- Lower shell of a scooter's hand-swapped battery. Datum: the seam with its lid.
- Lid: 76 x 104 mm outside with 8 mm corner radii. Its lip, 70.9 x 98.9 mm, reaches 2 mm into this part. The joint is permanent and must keep spray out.
- Contents: a block of ten round lithium cells, 65 mm long across the width and 67.4 mm with its straps, 93 mm the other way. It reaches from 2.4 to 39.6 mm below the seam and is glued in.
- The cell block weighs about 0.5 kg. Bumps reach 2.5 g, and staff carry packs about and drop them now and then.
- The shell must not feed a fire if a cell fails.
- Used outdoors.
- Three per machine, 9,000 a year.

Fire behaviour and knocks choose the material: PC-ABS of class V0 is tough and welds well, and 9,000 a year suits a moulding tool. On a 2.5 g bump the cells press with only about 12 N, so drops set the wall. I take 2.4 mm all round; the drop is still to be tested.

The outline follows the lid, 76 x 104 mm with 8 mm corners, and the tub is 42 mm deep. Inside, the mouth measures 71.2 x 99.2 mm, which leaves the lid's lip 0.15 mm on each side. The lip therefore only centres the lid, and the ultrasonic weld has to form on the rim. It is meant to close the seam without screws or a gasket. Between two flat faces, with no ridge to melt first, the weld would be patchy and could let spray in. The rim therefore has a ridge all round, in the middle of its 2.4 mm, 0.5 mm high, 0.6 mm wide at its foot and 0.1 mm at its tip. It melts in the weld and lets the lid down onto the rim.

With 0.7 degrees of draft the floor is still 70.2 mm wide, so the straps have about 1.4 mm on each side. The inner floor radius is 2.6 mm, which just clears the cells' ends. Outside it is 5 mm, to keep the wall even and soften a fall. There are no holes or undercuts, so the tool needs no slides.

The model, in OpenSCAD:

```openscad
// Pack tub, drawn with its mouth down: the seam with the lid lies at z = 19, and z grows toward the floor, whose outside is at z = 61.

$fn = 96;

DRAFT = 0.7;
PACK = [76, 104];
PACK_R = 8;
PACK_WALL = 2.4;
LID_SEAM = 19;
PACK_BOTTOM = 61;
RIDGE = 0.5;
RIDGE_FOOT = 0.6;
RIDGE_TIP = 0.1;
RIDGE_LEAN = 26.5;  // degrees, from the foot's width to the tip's

width = PACK[0];
length = PACK[1];
w = PACK_WALL;
eps = 0.01;

// Half the section of a drafted corner post; its end is rounded by the radius round,
// and lead continues its slope back past the start.
module corner_profile(radius, height, draft, round, lead) {
    steps = $fn / 4;
    x = radius - (height - round) * tan(draft) - round / cos(draft);
    arc = round > 0
        ? [for (i = [0:steps])
            let (a = draft + (90 - draft) * i / steps)
            [x + round * cos(a), height - round + round * sin(a)]]
        : [[x, height]];
    polygon(concat(
        [[0, -lead], [radius + lead * tan(draft), -lead]],
        arc,
        [[0, height]]
    ));
}

// A rounded rectangle pulled from start to end along z; with draft it narrows toward the end.
module pull(width, length, radius, start, end, draft = 0, round = 0, lead = 0) {
    translate([0, 0, start])
        mirror([0, 0, end < start ? 1 : 0])
            hull()
                for (x = [-1, 1], y = [-1, 1])
                    translate([x * (width / 2 - radius), y * (length / 2 - radius), 0])
                        rotate_extrude()
                            corner_profile(radius, abs(end - start), draft, round, lead);
}

module room() {
    pull(width - 2 * w, length - 2 * w, PACK_R - w,
         LID_SEAM, PACK_BOTTOM - w, DRAFT, round = 2.6, lead = eps);
}

// stands on the middle of the rim, and melts against the lid's face in the weld
module ridge() {
    difference() {
        pull(width - w + RIDGE_FOOT, length - w + RIDGE_FOOT, PACK_R - (w - RIDGE_FOOT) / 2,
             LID_SEAM, LID_SEAM - RIDGE, RIDGE_LEAN, lead = eps);
        pull(width - w - RIDGE_TIP, length - w - RIDGE_TIP, PACK_R - (w + RIDGE_TIP) / 2,
             LID_SEAM - RIDGE, LID_SEAM + 2 * eps, RIDGE_LEAN, lead = eps);
    }
}

union() {
    difference() {
        pull(width, length, PACK_R, LID_SEAM, PACK_BOTTOM, DRAFT, round = 5);
        room();
    }
    ridge();
}
```
